A drone's folding arm is locked open by a hand-turned screw that must never fall out. Depths are from the outer face of the arm's tongue.

- The tongue is 18 mm thick. Its hole is M8 x 1 for the first 4.5 mm, then 10 mm plain.
- The hub's half begins at 18.3 mm, with a 10.5 mm seat that leans 0.125 mm per mm. The screw must wedge there and pull the joint shut.
- Unlocked, the screw's inner end must lie within the tongue's 18 mm.
- A knob, 8 mm long with a 5 mm bore, is fixed outside with a 2 mm cross pin.
- A sprung ball bears on the screw 14.5 mm deep and must hold it against vibration. It is 2.5 mm across, with 0.8 mm of stroke and 12 to 22 N behind it.
- Load: 2.4 kN sideways between tongue and seat.
- 1,200 a year; spray drift.

Strength, wear and captivity decide the shape. The screw goes in from the tongue's inner side, so its 10 mm barrel cannot pass the M8 thread. Locked, the barrel's shoulder is 11 mm deep. It can back out 6.5 mm to the thread, which brings the tip from 24 to 17.5 mm, inside the tongue.

The nose tapers 0.125 per side to match the leaning seat, and ends in a blunt cone that finds the hole. The knob's shoulder stands 2.5 mm off the tongue, so the nose wedges before the knob can seat.

At the tongue's inner face 2.4 kN acts on a lever of about 2.7 mm. On a 9.96 mm barrel that is 66 MPa in bending and 31 MPa in shear, low for 42CrMo4.

Six shallow flutes catch the ball. They end at 16.5 mm, short of the loaded section. The screw is turned, then fluted and cross-drilled, tumbled and nickel-plated against corrosion.

CAD program (CadQuery, mm):

```python
"""Lock screw. z = 0 is the tongue's outer face. The barrel takes the arm's load, and stops behind the thread, so the screw is captive.
A sprung ball in its flutes holds it with 0.09 N m, twice what the nose's thrust could turn it with on a thread without friction."""

import cadquery as cq

LEAD_IN = 0.5
PIN_PLAY = 0.03
TONGUE_T = 18
TONGUE_PLAY = 0.3
SLOT_DEPTH = TONGUE_T + TONGUE_PLAY
KNOB_D = 10
KNOB_L = 8
LOCK_TAKE_UP = 2.5
LOCK_D, LOCK_PITCH, LOCK_THREAD, LOCK_L, LOCK_TURNS = 8, 1, 4.5, 24, 6.5  # M8 x 1
BARREL_D, BARREL_PLAY, LOCK_WAIST_D, LOCK_WAIST_L, KNOB_BORE, KNOB_PIN_D = 10, 0.04, 6.6, 1.5, 5, 2
LOCK_TAPER = 0.125
LOCK_CONE = 1.5
FLUTES, FLUTE_D, FLUTE_DEPTH, FLUTE_L = 6, 6, 0.5, 5.5

BARREL_R, BARREL_TOP = (BARREL_D - BARREL_PLAY) / 2, LOCK_THREAD + LOCK_TURNS * LOCK_PITCH


def nose_radius(depth):
    """Of the lock screw, so far under the tongue's outer face."""
    return BARREL_R - LOCK_TAPER * (depth - SLOT_DEPTH)


LOCK_TOP, LOCK_SPIGOT_R = LOCK_TAKE_UP + KNOB_L, (KNOB_BORE - PIN_PLAY) / 2
LOCK_NOSE = [(nose_radius(LOCK_L - LOCK_CONE) - LOCK_CONE, -LOCK_L), (nose_radius(LOCK_L - LOCK_CONE), LOCK_CONE - LOCK_L), (BARREL_R, -SLOT_DEPTH)]
LOCK_BARREL = [(BARREL_R, -BARREL_TOP - LEAD_IN), (BARREL_R - LEAD_IN, -BARREL_TOP)]
LOCK_STEM = [(LOCK_D / 2, LOCK_TAKE_UP - LEAD_IN), (LOCK_D / 2 - LEAD_IN, LOCK_TAKE_UP), (LOCK_SPIGOT_R, LOCK_TAKE_UP), (LOCK_SPIGOT_R, LOCK_TOP - LEAD_IN), (LOCK_SPIGOT_R - LEAD_IN, LOCK_TOP)]
FLUTE_R = BARREL_R - FLUTE_DEPTH + FLUTE_D / 2

waist = LOCK_WAIST_L - BARREL_TOP
outline = [(0, -LOCK_L), *LOCK_NOSE, *LOCK_BARREL, (LOCK_WAIST_D / 2, -BARREL_TOP), (LOCK_WAIST_D / 2, waist), (LOCK_D / 2, waist), *LOCK_STEM, (0, LOCK_TOP)]
screw = cq.Workplane("XZ").polyline(outline).close().revolve(360, (0, 0), (0, 1))

flutes = (
    cq.Workplane("XY", origin=(0, 0, -BARREL_TOP))
    .polarArray(FLUTE_R, 0, 360, FLUTES)
    .circle(FLUTE_D / 2)
    .extrude(-FLUTE_L)
)
pin_hole = (
    cq.Workplane("YZ", origin=(0, 0, LOCK_TOP - KNOB_L / 2))
    .circle(KNOB_PIN_D / 2)
    .extrude(KNOB_D / 2, both=True)
)

result = screw.cut(flutes).cut(pin_hole)
```
